Where a motor's coils cross from slot to slot, neighbours of different phases lie side by side with as little as 0.2 mm between them, and up to 325 V across the gap. Insulate that gap. Each end turn is a flat arc with its outer face at a radius of 17.9 mm, standing from 6 to 10.5 mm above the end of the steel stack. Measured along the arc's middle line, of radius 16.4 mm, from the coil's outer slot, the next coil lies against it from 10.5 to 21.6 mm. From below, the wires rise into each end turn out of its two slots, in bundles 4 mm long centred at 0 and 19.1 mm. The winding is varnished and may reach 145 °C. There are nine such gaps at each end, so 27,000 pieces a year.

At its narrowest the gap admits a single thickness of 0.2 mm film, so the protection has to come from overlap. I cut a strip of PET film faced with aramid and curve it to 17.9 mm, so that it lies on the back of one end turn without springing off before the varnish sets.

It is 7 mm wide. Placed from 4.5 to 11.5 mm above the stack, it stands 1.5 mm below the end turns and 1 mm above them. Over the top a spark has to go round both faces, 2 mm in all. At the bottom, where one coil's wires rise past the strip's edge, it has only the other face to climb, 1.5 mm; in air that still holds well over 1,000 V, against 325 V.

Along the middle line it covers 16.5 mm, from 7.5 to 24 mm. That is 3 mm before the neighbours meet and 2.4 mm after they part. On its own larger radius the strip measures about 18 mm. A plain rectangle does the job, and one shape serves both ends.

The part in build123d (millimetres):

```python
"""Phase barrier. Lies on the back of one end turn, between it and the next, which is of another phase.

The origin is the centre of the end turn's arc. At the motor's front end z = 0 lies 4.5 mm above the stack,
and the strip starts on +x, 7.5 mm along the arc from the outer slot.
"""

from math import cos, degrees, radians, sin
from build123d import *

SLOTS = 18
FILM_T = 0.2
COIL_SPAN = 3 * 360 / SLOTS
TURN_W = 2.9
OUTER_TURN_R, MIDDLE_TURN_R, INNER_TURN_R = 20.1, 17.6, 14.9
BARRIER_W = 7
BARRIER_L = 16.5


def polar(r, angle):
    return r * cos(radians(angle)), r * sin(radians(angle))


def half_section(points):
    """The section of a round piece from (radius, z) points."""
    with BuildSketch(Plane.XZ) as section:
        Polygon(*points, align=None)
    return section.sketch


TURN_LINE = Edge.make_three_point_arc(polar(OUTER_TURN_R, 0), polar(MIDDLE_TURN_R, COIL_SPAN / 2), polar(INNER_TURN_R, COIL_SPAN))
TURN_R = TURN_LINE.radius
BARRIER_R, BARRIER_ANGLE = TURN_R + TURN_W / 2, degrees(BARRIER_L / TURN_R)
r = BARRIER_R
thickness = FILM_T
length = BARRIER_W
angle = BARRIER_ANGLE

with BuildPart(mode=Mode.PRIVATE) as strip:
    revolve(half_section([(r, 0), (r + thickness, 0), (r + thickness, length), (r, length)]), revolution_arc=angle)

result = strip.part
```
